Steel fork tines, 40 mm wide, clamp flat trays from above and below, and need a lining that grips without marking. Measured from a tine's tip, the face is flat and free from 4 mm back to 235. Four pairs of tines share a clamping force of 870 N, and the lower four also take the 590 N of a tray as it is lifted. The trays may be oily, and slide a little as the fork enters. Linings are replaced when worn. The robot carries eight, so allow 2,400 a year.

Grip on oily trays calls for rubber, and NBR stands the oil. Each pair clamps with 870 / 4 = 218 N, and with the tray's load a lower pad takes at most (870 + 590) / 4 = 365 N. Over the 196 x 36 mm that the pad's bevel leaves flat, that is 0.05 MPa, far too little to dent a tray or squeeze the rubber out, so 2 mm of thickness is enough. Black NBR can leave streaks where a tray slides, so the sheet is a grey, non-marking grade.

The pad is 36 mm wide on a 40 mm tine, which leaves 2 mm of steel on each side, so a knock on the tine's edge does not reach the rubber and peel it. For the same reason it starts about 8 mm behind the flat's front end, and its corners have a radius of 4 mm.

A tray that slides along the tine as the fork enters still meets the pad's front end. Left square, that end would be a step 2 mm high, which the tray's edge could catch and peel. So it has a bevel 4 mm long and 1.5 mm high, ground after cutting; the glue is smoothed up against the 0.5 mm that remains. The upper tines take the same pad turned over, with its bevel toward the tip too.

It is glued on, because screw heads would stand in the gripping face. The flat shape is die-cut from sheet of one thickness, and only the bevel is ground afterwards, which suits 2,400 a year and keeps spares cheap.

The part in build123d (millimetres):

```python
"""Grip pad. The origin is the middle of the glued face, 112 mm behind the tine's tip; x runs along the tine, away from its tip, and z out of the steel."""

import math
from build123d import *

def facing(way, x=0.0, y=0.0, z=0.0):
    """The plane through a point that looks along an axis. Its own x is the piece's x (y, if it looks along x)."""
    normal = [(1 if way[0] == "+" else -1) * (way[1] == axis) for axis in "XYZ"]
    return Plane((x, y, z), x_dir=(0, 1, 0) if way[1] == "X" else (1, 0, 0), z_dir=normal)


GRIP_PAD = (200, 36, 2)
GRIP_PAD_CORNER = 4
GRIP_PAD_BEVEL = (4, 1.5)  # length and height, at the end toward the tine's tip


def outline(circles, inset=0.0):
    """The face inside a band laid anticlockwise round circles (x, y, radius); a negative radius is a hollow bend."""
    circles = [(Vector(x, y), r - inset) for x, y, r in circles]
    runs = []
    for (a, ra), (b, rb) in zip(circles, circles[1:] + circles[:1]):
        out = (b - a).normalized().rotate(Axis.Z, -math.degrees(math.acos((ra - rb) / (b - a).length)))
        runs.append((a + out * ra, b + out * rb, out))
    edges = []
    for (_, start, out), (end, on, _) in zip(runs[-1:] + runs[:-1], runs):
        edges += [Edge.make_tangent_arc(start, out.rotate(Axis.Z, 90), end), Edge.make_line(end, on)]
    return Face(Wire(edges))


def oblong(width, height, radius, x=0.0, y=0.0):
    return [(x + i * (width / 2 - radius), y + j * (height / 2 - radius), radius) for i, j in ((1, -1), (1, 1), (-1, 1), (-1, -1))]


def plate(circles, t):
    """Starts a flat piece on z = 0, and gives its upper face."""
    extrude(outline(circles), t, dir=(0, 0, 1))
    return facing("+Z", z=t)


with BuildPart() as pad:
    plate(oblong(*GRIP_PAD[:2], GRIP_PAD_CORNER), GRIP_PAD[2])
    # The wedge that cuts the bevel runs on past the pad's faces
    front, top, (length, height) = -GRIP_PAD[0] / 2, GRIP_PAD[2], GRIP_PAD_BEVEL
    with BuildSketch(Plane.XZ):
        Polygon((front - length, top - 2 * height), (front + 2 * length, top + height), (front - length, top + height), align=None)
    extrude(amount=GRIP_PAD[1], both=True, mode=Mode.SUBTRACT)

result = pad.part
```
